Inside the square tray of a hot plate, a frame is needed that closes the top round a drip well and gives the tray's wall screws something to pull on.

Datum: the tray's centre and its rim.
- Tray: 268 square inside, walls 1 mm.
- Ten M4 screws enter through the walls 23 below the rim: at ±112 on front and rear, at −112, 0 and 112 on each side. Their tips end 4 mm inside the wall's inner face, and they can't be reached from inside.
- The drip well, 230 square outside, ends level with the rim. It hangs from this frame by a continuous weld.
- Insulation board, 259 square, reaches up to 25 below the rim.
- The screws also hold a lid's hinges: up to 80 N each.
- Hot, with solvent vapour and spills; wiped clean.
- 300 a year.

The frame is a shallow folded box, open in the middle, in 1 mm stainless 304: it welds to the well and stands heat and solvents. Laser and brake make it, and TIG weld fills its corners.

It measures 267.6 outside, 0.2 mm short of the tray's wall on each side, so it drops in and the screws then draw the walls together. The opening of 230.2 leaves a 0.1 mm seam round the well for the weld, and a border 18.7 mm wide.

Since nobody can hold a nut in there, ten 5.4 mm holes take clinch nuts. The walls are 32 high, which puts 9 mm of sheet below the screws' centres. They overlap the insulation's height by 7 mm but pass 3.3 mm outside it. Each wall stops 2 mm short of the corners, so that the four folds don't meet. Left open, each corner of the tray would have a hole 2.2 mm square, where spilt solvent could run down to the hot insulation. So before the frame goes in, the four corners are filled with TIG weld, flush with the top and dressed to the 267.6 square. The weld is 2 mm deep, as deep as the folds are round, and leaves the same 0.2 mm to the tray's walls as the frame has elsewhere.

The part in FreeCAD (millimetres):

```python
"""Deck, drawn upside down: z = 0 is its top face, level with the tray's rim, and z points down into the tray."""

import math
import FreeCAD as App
import Part
from FreeCAD import Vector

STEEL, THIN = 1.5, 1  # sheet of the base, sheet of the head
PLAY = 0.2
SEAM = 0.1
BASE_H = 105
FOOT_H = 20
POST_H = 17
HEAD, TRAY_H = 270, 46
GUARD_H = 34
GUARD_DROP = 6
GUARD_SCREWS = 224
DECK_H = 32
WELL = 230
CLINCH = {4: (5.4, 7.9, 2), 6: (8.7, 11, 4)}  # shank, body, height
BASE_Z = FOOT_H + BASE_H
SHIELD_Z = BASE_Z + POST_H
TRAY_Z = SHIELD_Z + THIN + POST_H
RIM_Z = TRAY_Z + TRAY_H
GUARD_Z = RIM_Z - GUARD_DROP - GUARD_H / 2
DECK = HEAD - 2 * (THIN + PLAY)
X, Z = Vector(1, 0, 0), Vector(0, 0, 1)
FLIP = App.Rotation(X, 180)


def on_wall(out, along, z, turns=(0,)):
    """Places on the rear wall of a box, or on the walls so many degrees round; their z points outward."""
    return [App.Placement(Vector(), App.Rotation(Z, turn)) * App.Placement(Vector(x, out, z), App.Rotation(X, -90))
            for turn in turns for x in along]


def behind(places, by):
    return [place * App.Placement(Vector(0, 0, -by), FLIP) for place in places]


DECK_TOP = App.Placement(Vector(0, 0, RIM_Z), FLIP)
GUARD_FIX = [p for p in on_wall(HEAD / 2, (-GUARD_SCREWS / 2, GUARD_SCREWS / 2), GUARD_Z, (0, 90, 180, 270))
             if not math.isclose(p.Base.y, GUARD_SCREWS / 2)]
BRACKET_FIX = [p for side in (1, -1) for p in on_wall(HEAD / 2, (0, side * GUARD_SCREWS / 2), GUARD_Z, [side * 90])]
WALL_FIX = GUARD_FIX + BRACKET_FIX
DECK_NUTS = behind(WALL_FIX, 2 * THIN + PLAY)


def punches(places, d, piece):
    """Holes through one wall at places of the product, for the piece that stands at `piece`."""
    pin = Part.makeCylinder(d / 2, 4 * STEEL, Vector(0, 0, -2 * STEEL))
    return [pin.transformed((piece.inverse() * place).toMatrix()) for place in places]


def folded(width, depth, t, sides, ends):
    """A floor with four walls bent up at a radius of t; sides and ends are (length, height)."""
    floor = Part.makeBox(width - 4 * t, depth - 4 * t, t, Vector(2 * t - width / 2, 2 * t - depth / 2, 0))
    walls = []
    for turn, (out, (length, height)) in enumerate(zip((width, depth) * 2, (sides, ends) * 2)):
        centre, y = out / 2 - 2 * t, -length / 2
        slant = math.sqrt(0.5)

        def at(x, z):
            return Vector(centre + x, y, z)

        def bend(r):
            return Part.Arc(at(0, 2 * t - r), at(r * slant, 2 * t - r * slant), at(r, 2 * t)).toShape()

        section = Part.Wire([
            bend(2 * t),
            Part.makePolygon([at(2 * t, 2 * t), at(2 * t, height), at(t, height), at(t, 2 * t)]).Edges[0],
            Part.LineSegment(at(2 * t, height), at(t, height)).toShape(),
            Part.LineSegment(at(t, height), at(t, 2 * t)).toShape(),
            bend(t),
            Part.LineSegment(at(0, t), at(0, 0)).toShape(),
        ])
        wall = Part.Face(section).extrude(Vector(0, length, 0))
        walls.append(wall.rotated(Vector(), Z, 90 * turn))
    return floor.multiFuse(walls).removeSplitter()


wall = (DECK - 4 * THIN, DECK_H)
deck = folded(DECK, DECK, THIN, wall, wall)
fold = 2 * THIN
corner = Part.makeBox(fold, fold, fold, Vector(DECK / 2 - fold, DECK / 2 - fold, 0))  # TIG weld between the folds, dressed square
deck = deck.multiFuse([corner.rotated(Vector(), Z, 90 * turn) for turn in range(4)])
well = WELL + 2 * SEAM
deck = deck.cut(Part.makeBox(well, well, THIN, Vector(-well / 2, -well / 2, 0)))
deck = deck.cut(punches(DECK_NUTS, CLINCH[4][0], DECK_TOP))

result = deck
Part.show(result)
```
